Design the cross block for the free end of a ball-screw module. A second one at the motor end only holds up the cover. Four go into each machine, 240 a year.

Datum: the module's centreline and the underside of its base. The base has a channel 61 wide with its floor at z = 6, then flats at z = 10 out to shoulders at ±45.5, then ledges at z = 13 out to walls at ±57. M5 threads in the ledges are at ±51. The screw's axis is at z = 37, and its end bearing (26 x 8) is centred over the thread line and must be free to move lengthwise. The cover's underside is at z = 69.5, with M4 screws at ±16. Two rubber buffers with M4 studs sit at ±25.5, z = 56. If the carriage overruns, they push with up to 2.15 kN together.

The block must put a bearing on the screw's line without shims. I mill it from 6061, 12 mm thick. It stands on the ledges, and a tongue with 0.12 mm of total room between the shoulders guides it sideways. The last of that room lets the screw find its own line before the M5 screws are tightened.

The 26 mm bore goes right through. The 8 mm bearing has 2 mm to spare on each side, so it can float as the screw warms.

Overrun sets the strength. At the top of the foot, z = 27, 2.15 kN acts 29 mm higher on about 49 mm of metal beside the bore: 62 N m on 1190 mm³, or 52 MPa. The two foot screws are worse off. They hold 92 N m on a 6 mm lever, about 7.7 kN each, or 540 MPa, so I ask for 12.9 screws, whose preload is higher than that. A 6.5 mm radius joins foot and body.

The model, in CadQuery:

```python
"""Idle block."""

import cadquery as cq


def grid(us, vs):
    return [(u, v) for u in us for v in vs]


def pair(half, middle=0):
    return (middle - half, middle + half)


PITCH = {3: 0.5, 4: 0.7, 5: 0.8, 6: 1, 8: 1.25, 10: 1.5}
CLEAR = {3: 3.4, 4: 4.5, 5: 5.5, 6: 6.6, 8: 9, 10: 11}
LEAD_IN = 0.5
MODULE_H = 72
MODULE_FLOOR = 10
CHANNEL_W = 61
CHANNEL_Z = 6
LEDGE_Z = 13
COVER_T = 2.5
COVER_UNDER = MODULE_H - COVER_T
MOUNT_Y = 51
SCREW_Z = 37
RAIL_Y = 38
RAIL = 15
LEDGE_Y = RAIL_Y + RAIL / 2
CROSS_T = 12
CROSS_W, CROSS_FOOT_W, CROSS_FOOT_Z, COVER_SCREW_Y = 66, 112, 27, 16
TONGUE_ROOM = 0.12  # of a cross block between the shoulders of the base
BUFFER_SPOTS = grid(pair(25.5), [56])
IDLE_BEARING = (10, 26, 8)


def symmetric(half):
    """A whole outline from its right half."""
    return half + [(-u, v) for u, v in half[::-1]]


def tapped(body, plane, spots, d, depth):
    """Blind threads, with the tap drill three pitches deeper."""
    pitch = PITCH[d]
    return (
        body.copyWorkplane(plane)
        .pushPoints(spots).hole(d, depth)
        .pushPoints(spots).hole(round(d - pitch, 1), depth + 3 * pitch)
    )


def cross_block(t):
    """Stands on the base's ledges, with a tongue between the shoulders that the rails lie against."""
    keel, tongue = CHANNEL_W / 2 - 0.5, LEDGE_Y - TONGUE_ROOM / 2
    outline = symmetric([
        (keel, CHANNEL_Z + 0.5), (keel, MODULE_FLOOR + 0.5), (tongue, MODULE_FLOOR + 0.5), (tongue, LEDGE_Z),
        (CROSS_FOOT_W / 2, LEDGE_Z), (CROSS_FOOT_W / 2, CROSS_FOOT_Z), (CROSS_W / 2, CROSS_FOOT_Z),
        (CROSS_W / 2, COVER_UNDER),
    ])
    return (
        cq.Workplane("YZ").polyline(outline).close().extrude(t)
        .edges("|X")
        .filter(lambda e: abs(e.Center().z - CROSS_FOOT_Z) < 0.01 and abs(abs(e.Center().y) - CROSS_W / 2) < 0.01)
        .fillet(6.5)
        .copyWorkplane(cq.Workplane("XY", origin=(t / 2, 0, CROSS_FOOT_Z)))
        .pushPoints(grid([0], pair(MOUNT_Y))).hole(CLEAR[5], CROSS_FOOT_Z - LEDGE_Z)
    )


idle = (
    cross_block(CROSS_T)
    .copyWorkplane(cq.Workplane("YZ", origin=(CROSS_T, 0, 0)))
    .pushPoints([(0, SCREW_Z)]).cskHole(IDLE_BEARING[1], IDLE_BEARING[1] + 2 * LEAD_IN, 90)
    .pushPoints(BUFFER_SPOTS).hole(4)
)
idle = tapped(idle, cq.Workplane("XY", origin=(CROSS_T / 2, 0, COVER_UNDER)), grid([0], pair(COVER_SCREW_Y)), 4, 9)

result = idle
```
